- Closes a split iron sleeve on the column of a drill press and so locks the table's height. It is worked by a folding hand lever.
- Depths and heights are from the machined seat on the sleeve's lug:
  - Seat 17 mm across; below it an 11 mm hole, a 3 mm slit, then M10 thread from 17.5 to 32 mm deep.
  - The sleeve beside the lug bulges to a height of 32.5 mm. The lever, folded flat, must pass over it.
- Lever: 12 mm round, 78 mm long from its pivot. Its end is a tang 5.8 mm thick, rounded to 6 mm about a 4.2 mm eye, and it folds over to either side on a 4 mm pin.
- Load: a hand pull of 150 N at the lever's end, or 11.7 N m.
- Locked and freed many times a day, among chips and cutting fluid.
- 5,000 a year.

The long head is there for the lever. Its pin lies 40 mm above the seat, so the 12 mm lever, folded flat, passes 1.5 mm outside the sleeve. With a short head it would strike the iron.

The head is 16 mm across, which fits the 17 mm seat and leaves 5 mm of steel on each side of the 6 mm slot. The slot's floor is 6.5 mm below the pin, so the lever's rounded end swings free.

Below the shoulder the shank is 33 mm long. The last 27 mm are threaded and fill the lug's whole thread. A full pull stretches the screw with about 11,700 / (0.2 × 10) = 5.9 kN, or 100 MPa on the 58 mm² of an M10 thread.

Soft C10C suits cold heading, which forms head and shank without cutting a 16 mm bar down to 10. The thread is rolled on a 9.02 mm blank. Slot and pin hole are cut after heading, and the screw is blackened.

The part in build123d (millimetres):

```python
"""Column lock screw."""

import math
from build123d import *

LOCK_HALF = 16
LOCK_HEAD_D, FORK_W = 16, 6
LOCK_PIN_D = 4
COLUMN_PIN_Z = 40
FORK_FLOOR = -6.5
FORK_END = 7
LOCK_SCREW_L = 2 * LOCK_HALF + 1
LOCK_THREAD_L = 27
LOCK_BLANK_D = 9.02
CUT = Mode.SUBTRACT
Y = Vector(0, 1, 0)
Z = Vector(0, 0, 1)


def tan(angle):
    return math.tan(math.radians(angle))


def outline(corners, plane=Plane.XY, grow=0):
    """A closed sketch through corners (u, v) or (u, v, radius), grown all round if asked."""
    points, ends = [Vector(c[0], c[1]) for c in corners], []
    for k, corner in enumerate(corners):
        p = points[k]
        a, b = (points[k - 1] - p).normalized(), (points[(k + 1) % len(points)] - p).normalized()
        if len(corner) == 2:
            ends.append((p, None, p))
        else:
            r, half = corner[2], math.acos(a.dot(b)) / 2
            ends.append((p + a * (r / math.tan(half)), p + (a + b).normalized() * (r / math.sin(half) - r), p + b * (r / math.tan(half))))
    with BuildSketch(plane) as sketch:
        with BuildLine():
            for (start, middle, end), following in zip(ends, ends[1:] + ends[:1]):
                if middle is not None:
                    ThreePointArc(start, middle, end)
                if (following[0] - end).length > 1e-5:
                    Line(end, following[0])
        make_face()
        if grow:
            offset(amount=grow, kind=Kind.INTERSECTION)
    return sketch.sketch


def turned(profile, at=(0, 0, 0), way=Z, mode=Mode.ADD):
    """Revolves a profile of (r, z) or (r, z, radius) about an axis."""
    frame = Plane(origin=at, z_dir=way)
    return revolve(outline(profile, Plane(frame.origin, frame.x_dir, -frame.y_dir)), Axis(at, way), mode=mode)


def block(x0, x1, y0, y1, z0, z1, mode=Mode.ADD):
    with Locations(((x0 + x1) / 2, (y0 + y1) / 2, (z0 + z1) / 2)):
        Box(abs(x1 - x0), abs(y1 - y0), abs(z1 - z0), mode=mode)


def boss(at, way, d, length, taper=0, mode=Mode.ADD):
    turned([(0, 0), (d / 2, 0), (d / 2 - length * tan(taper), length), (0, length)], at, way, mode)


def bore(at, way, d, depth):
    boss(at, way, d, depth, mode=CUT)


def lock_screw_profile(pin, threaded=True):
    """Before the thread is rolled, the whole shank has the blank's diameter."""
    head, blank, end = LOCK_HEAD_D / 2, LOCK_BLANK_D / 2, LOCK_THREAD_L - LOCK_SCREW_L
    shank = [(5, 1 - LOCK_SCREW_L), (5, end), (blank, end)] if threaded else [(blank, blank - 4 - LOCK_SCREW_L)]
    return [(0, -LOCK_SCREW_L), (4, -LOCK_SCREW_L), *shank, (blank, 0, 0.6), (head, 0, 0.5), (head, pin + FORK_END, 3), (0, pin + FORK_END)]


pin = COLUMN_PIN_Z

r = LOCK_HEAD_D / 2
with BuildPart() as screw:
    turned(lock_screw_profile(pin))
    block(-r, r, -FORK_W / 2, FORK_W / 2, pin + FORK_FLOOR, pin + FORK_END, CUT)
    bore((0, -r, pin), Y, LOCK_PIN_D, LOCK_HEAD_D)

result = screw.part
```
